Short shaft in a robot's wrist that carries a mitre gear at one end and a belt pulley at the other. Distances run from the point where the gear axes cross.

- Gear: bore 10 mm, from 13.2 to 28 mm, with a 3 mm cross pin at 23 mm.
- Two 6000 ball bearings (bore 10 mm): 28 to 36 mm and 52 to 60 mm.
- A lip seal runs on the shaft between the bearings. Oil on the gear's side, dry on the pulley's.
- Pulley: bore 10 mm, from 60 to 78.5 mm, with a 3 mm cross pin at 64.5 mm.
- 2 N m when the motor's brake holds; up to 5,250 rpm.
- Each bearing is pressed on from its own end.
- 3,000 a year, two to a robot.

Every neighbour has a 10 mm bore, so the shaft is one plain diameter and comes from thin bar with little to turn off. Only the two bearing seats stand proud, at 10.01 mm, which gives the inner rings a light press. Gear and pulley slide on at 10 mm. As each bearing comes from its own end, neither scrapes the seal's track between them.

The steel is 42CrMo4, with the seal's track hardened and ground so that the lip doesn't wear a groove. At the weakest section, through a 3 mm pin hole, 2 N m gives about 2,000 / 146 = 14 MPa.

The shaft runs from 14 to 78 mm. It ends just inside gear and pulley, so neither end stands out.

CAD program (FreeCAD, mm):

```python
"""Cross shaft."""

import FreeCAD as App
import Part
from FreeCAD import Vector

LIGHT_PRESS = 0.01
CROSS_SHAFT = {"d": 10, "z0": 14, "z1": 78, "seats": [(28, 36), (52, 60)]}  # from the apex of its mitre gear; the seal runs between the seats
SMALL_MITRE = {"pin": 23}
CROSS_PULLEY = {"pin": 64.5}
PIN_D = 3


def cylinder(d, z0, z1):
    return Part.makeCylinder(d / 2, z1 - z0, Vector(0, 0, z0))


def cross_hole(z, d):
    """The hole for a spring pin, along y through a round piece of diameter d."""
    return Part.makeCylinder(PIN_D / 2, d + 2, Vector(0, -d / 2 - 1, z), Vector(0, 1, 0))


def make_cross_shaft():
    d = CROSS_SHAFT["d"]
    shaft = cylinder(d, CROSS_SHAFT["z0"], CROSS_SHAFT["z1"])
    shaft = shaft.makeChamfer(0.5, [e for e in shaft.Edges if isinstance(e.Curve, Part.Circle)])
    seats = [cylinder(d + LIGHT_PRESS, *seat) for seat in CROSS_SHAFT["seats"]]
    shaft = shaft.multiFuse(seats).removeSplitter()
    for z in (SMALL_MITRE["pin"], CROSS_PULLEY["pin"]):
        shaft = shaft.cut(cross_hole(z, d))
    return shaft


result = make_cross_shaft()
Part.show(result)
```
